When the tank of a spraying drone is lifted out, its level gauge is unplugged at a round cable connector under the frame. The connector's upper half belongs to the tank. It must stay fixed while one hand turns the lock ring, and then come out by hand.

Datum: an M4 thread in the flat underside of a 30 mm wide beam; x forward, y inboard.
- Connector axis: upright, at x 29.5, y 47.
- It is an M12 connector, whose lock ring takes about 0.4 N m. Its body is 18 mm in diameter, smooth from 6 to 52 mm below the beam.
- A 3 mm lead leaves its top and already has both ends fitted. It is taped to the tank 124 mm higher, with 1 mm of slack. A tank stop above the connector leaves room only for the lead.
- On the beam, a 4 mm plate ends at x −9.5 and another begins at x 9.5. The second one's inboard edge is at y 12 to 14.
- The tank stands behind the connector and lifts out upward: its front is at x 16.5, its side at y 20.5, and the upright corner between them has a radius of 26 mm.
- Only the one screw is available.
- Pesticide, rain and vibration.
- Quantity: 20,000 a year.

With one screw, turning the lock ring would swing the holder round. The two plates on the beam prevent that: the foot is 18.2 mm wide and fills the 19 mm gap between them with 0.4 mm on each side. From there a 5 mm plate runs diagonally inboard, clear of the forward plate's edge, to the connector. Where it leaves the foot it is 10 mm wide. A 3 mm plate, under 8 mm wide at that neck, is too weak: a pull of 50 N on the connector, 37 mm away, stresses it to about 160 MPa, and damp glass-filled nylon breaks at about 100 MPa. At 5 mm by 10 mm the stress is about 70 MPa, even at the 80 N that draws the connector out of its sleeve. The neck's width goes toward the tank and leaves 2 mm to it. The screw is 10 mm long, so that 5 mm of it is in the beam.

The connector presses into a sleeve 16 mm high and 22 mm across. The top 6 mm is above the smooth body, so about 10 mm grips. The bore is 17 mm, 1 mm under the connector's diameter, which makes the walls about 2.4 mm thick where they grip. A bore only 0.3 mm under, with 2 mm walls, is too loose: sprung open so far, the slit sleeve presses with about 50 N in all, which at a friction of 0.3 holds 0.14 N m, a third of what the lock ring takes, so the connector can turn with the ring. At 1 mm under, the sleeve presses with about 270 N and holds about 0.7 N m when new. Nylon kept under strain loses about a third of its force in time, which still leaves nearly 0.5 N m. The connector comes out at a pull of about 80 N at first, and more easily with a twist.

The lead cannot be threaded through a closed ring, as both its ends are fitted. A 3.5 mm slit down the sleeve lets it in sideways, and out again with the tank. It also lets the sleeve spring open for the press fit. Before the lead can slip out, the connector must drop 12 mm, and the lead's 1 mm of slack does not allow that. The lead's designer is therefore asked to make it 15 mm longer between its tape on the tank and the connector. That gives 16 mm of slack, enough for the drop and for moving the connector aside under the sleeve.

Glass-filled nylon loses less of its stiffness when wet than plain nylon does. Plate, sleeve and slit all draw downward, so a plain two-part mould makes the holder.

The part in CadQuery (millimetres):

```python
"""Plug holder. Its foot lies between the two plates on the beam; the gauge's lead passes the slit in its sleeve. z = 0 is the beam's underside, and the brief's datum, the screw, is at x 131.5, y -185"""

import math
import cadquery as cq


def tan(degrees):
    return math.tan(math.radians(degrees))


DRAFT, CORE_DRAFT = 1.2, 0.6
FRAME_Y = 200  # half the width
SIDE_W = 30
SIDE_Y = FRAME_Y - SIDE_W / 2
LEAD_D = 3
COUPLING_AT = cq.Vector(161, -138, 451)
COUPLING_D = 18
HOLDER_SCREW_X, HOLDER_T, HOLDER_H, HOLDER_WALL, HOLDER_GRIP = 131.5, 5, 16, 2, 1  # the wall is counted from the connector's diameter, and the bore is 1 mm under that


def turned(profile, place):
    """Revolves (radius, height) points about the z axis of a place."""
    return cq.Workplane("XZ", origin=place).polyline(profile).close().revolve(360, (0, 0), (0, 1))


HOLDER = [(122.4, -196), (140.6, -196), (140.6, -172), (161, -164), (168, -140), (154, -140), (145.5, -156), (133.5, -165), (122.4, -169)]  # the neck is 10 mm wide, and 2 mm clear of the tank

sleeve = (COUPLING_AT.x, COUPLING_AT.y, 0)
foot = (
    cq.Workplane("XY")
    .placeSketch(cq.Sketch().polygon(HOLDER + HOLDER[:1]).vertices().fillet(2))
    .extrude(-HOLDER_T, taper=DRAFT)
)

outer_r = COUPLING_D / 2 + HOLDER_WALL
boss = turned([(0, 0), (outer_r, 0), (outer_r - HOLDER_H * tan(CORE_DRAFT), -HOLDER_H), (0, -HOLDER_H)], sleeve)

r = (COUPLING_D - HOLDER_GRIP) / 2
bore = turned([(0, 0), (r - 0.1, 0), (r + 0.05, 0.8 - HOLDER_H), (r + 0.8, -HOLDER_H), (0, -HOLDER_H)], sleeve)

# the slit widens downwards
slit_top = (LEAD_D + 0.5) / 2
slit_bottom = slit_top + HOLDER_H * tan(DRAFT)
slit = (
    cq.Workplane("XZ", origin=sleeve)
    .polyline([(-slit_top, 0), (-slit_bottom, -HOLDER_H), (slit_bottom, -HOLDER_H), (slit_top, 0)])
    .close()
    .extrude(-COUPLING_D)
)

screw_hole = cq.Workplane("XY").center(HOLDER_SCREW_X, -SIDE_Y).circle(4.5 / 2).extrude(-HOLDER_T)

result = foot.union(boss).cut(bore).cut(slit).cut(screw_hole)
```
